The wheels of an overhead crane sit in hollow box beams, and the crane's main girders rest on top of them. Under each girder web the box needs support from inside, so that its walls don't buckle or fold.

1. The box is 226 mm wide and 476 mm high inside, with 12 mm walls and inner corner radii of 24 mm.
2. It is welded from two channels. The support goes into the first before the second closes the box.
3. An 8 mm girder web stands across the box directly above the support and brings down 135 kN.
4. Dry hall; nothing can be welded inside once the box is closed.
5. 160 a year.

The plate takes the load from the girder web and passes it to the box's side wall, since no wheel stands under it. So it fills the box's section and stands in line with the load. I cut it from 12 mm S355, the same thickness as the walls it is welded to.

It is 226 mm wide and 475.6 mm high. The 0.4 mm taken off the height lets it enter the channel, and the weld to the first channel bridges it. All four corners are cut off at 45°, 30 mm along each edge. That clears the 24 mm bend radii, where a square corner would foul.

The cuts leave 166 mm of straight edge at the top, and only the half inside the first channel can be welded. If that half alone took the load, it would see 135,000 / (83 × 12) = 136 MPa, which S355 carries. The load then goes into the first channel's side wall along 415.6 mm of welded upright edge, at a mean shear of 135,000 / (415.6 × 12) = 27 MPa. The plate has no opening, since nothing passes along the box here.

CAD program (CadQuery, mm):

```python
"""Truck diaphragm."""

import cadquery as cq

WELD_GAP = 0.4  # off the plate's height, so that it enters the channel; the fitter dresses it to the channel as delivered
TRUCK = dict(depth=500, width=250, t=12, r=24)

x, y, snipe = TRUCK["width"] / 2 - TRUCK["t"], (TRUCK["depth"] - WELD_GAP) / 2 - TRUCK["t"], TRUCK["r"] + 6

result = (
    cq.Workplane("XY")
    .rect(2 * x, 2 * y)
    .extrude(TRUCK["t"])
    .edges("|Z")
    .chamfer(snipe)
)
```
